Behind the rotating brush of a robot vacuum, a soft lip must close the gap to the floor, so that air and crumbs go up the inlet.

Heights are from the floor; y is positive to the rear. The brush is 38 mm across, with its axis at y −19, height 19, and runs from x −88 to 80. The lip belongs to an ABS guard whose floor plate lies between heights 2.0 and 3.6. The rear edge of its opening is at y −6.6, bevelled from height 3.0 up to 3.6 at y −5.8. The plate has four holes, 8 × 4 mm with 1 mm corners, at x −70, −29.5, 19 and 59.5, all at y 3.7.

The lip must never touch the brush blades, and it must give way to grit and floor joints. Suction can reach 10 kPa. Floors may be wet. The robot sells 300,000 a year.

Grit and joints ask for a material that bends and resists scuffing: TPU, injection moulded as one strip as long as the brush, 168 mm.

A flange 1.2 mm thick and 12.4 mm wide lies on the guard's plate. Four lugs of 7.9 × 3.9 mm fill the holes and fix its position. They are straight and don't hold it down, so the flange is glued to the plate: with 10 kPa across its whole width, suction would lift it with 0.01 × 12.4 × 168 = 21 N, toward the blades. Spread over the flange, that asks only 0.01 MPa of the glue.

The blade hangs through the opening and leans toward the brush, down to 0.4 mm above the floor. It is 1 mm thick at the tip and about 0.8 mm at its neck, just below the flange. With 2.8 mm hanging free, 10 kPa gives a moment of 0.04 N mm per mm and a stress of 0.04 × 6 / 0.8² = 0.4 MPa, so suction hardly bends it.

The nearest corner to the brush lies 19.4 mm from its axis, 0.4 mm outside the blades. To keep that gap, the front of the flange slopes down into the blade, and its back follows the bevel on the plate's edge.

The model, in CadQuery:

```python
"""Guard lip."""

import cadquery as cq

ROLLER_X = (-88, 80)
GUARD_Z = 2
GUARD_T = 1.6
OPENING_Y = (-33, -7)
LIP_BEVEL = (0.8, 0.6)  # the lip and the edge under it fall away from the blades
LIP_LUGS = (-70, -29.5, 19, 59.5)
LIP_LUG_Y = 3.7

floor, y, (run, drop) = GUARD_Z + GUARD_T, OPENING_Y[1], LIP_BEVEL
edge = y + 0.35

lip = (
    cq.Workplane("YZ", origin=(ROLLER_X[0], 0, 0))
    .polyline([
        (LIP_LUG_Y + 3.2, floor),
        (LIP_LUG_Y + 3.2, floor + 1.2),
        (y + 1.5, floor + 1.2),
        (y - 0.35, floor - 0.15),
        (y - 1.6, 0.4),
        (y - 0.6, 0.4),
        (edge, floor - 1.5),
        (edge, floor - drop),
        (edge + run, floor),
    ])
    .close()
    .extrude(ROLLER_X[1] - ROLLER_X[0])
)

lugs = (
    cq.Workplane("XY", origin=(0, 0, GUARD_Z))
    .pushPoints([(x, LIP_LUG_Y) for x in LIP_LUGS])
    .rect(7.9, 3.9)
    .extrude(GUARD_T)
    .edges("|Z")
    .fillet(1)
)

result = lip.union(lugs)
```
